- Cross member of a small tracked machine. It ties the frame's two side plates and takes the bending that the tracks cause by hanging outside them.
- Datum: the machine's centreline. The plates are 5 mm steel, with inner faces at ±296 mm.
- Outside each plate lies a side rail, 30 mm wide and 40 mm high, with its outer face at ±331 mm. Both rails end against this member's front face, level with it, and it must close their open ends.
- Load: either track may push up with 2.5 kN, 96 mm outside the middle of its plate.
- Room fore and aft: 25 mm ahead of its axis, 30 mm behind.
- Wet grass and mud.
- 400 a year.

The job is bending: 2.5 kN at 96.5 mm is 241 N m. A member that stops at the plates would leave that moment to 5 mm sheet, so this one runs right through both and ends flush with the rails, 662 mm long.

Hollow section in S235, 40 mm high and 30 mm wide, matches the rails' height and closes their ends. With a 3 mm wall its section modulus is 3.8 cm³, so the bump gives 64 MPa against a yield of 235. A 2 mm wall would see about 86 MPa; the thicker one leaves more for the welds at the plates, where the moment is highest.

It is a plain saw cut at both ends. There are no holes, and the ends stay open.

The model, in build123d:

```python
"""Main tube. It runs through both side plates and closes the ends of the side rails."""

from build123d import *

PLATE_X = 296
PLATE_T = 5
CROSS = (30, 40)
MAIN_WALL = 3
RAIL_X = PLATE_X + PLATE_T + CROSS[0]


def box_tube(width, height, wall, length):
    """A length of rectangular hollow section along x."""
    with BuildPart() as tube:
        with BuildSketch(Plane.YZ):
            RectangleRounded(width, height, 1.5 * wall)
            RectangleRounded(width - 2 * wall, height - 2 * wall, 0.5 * wall, mode=Mode.SUBTRACT)
        extrude(amount=length / 2, both=True)
    return tube.part


result = box_tube(*CROSS, MAIN_WALL, 2 * RAIL_X)
```
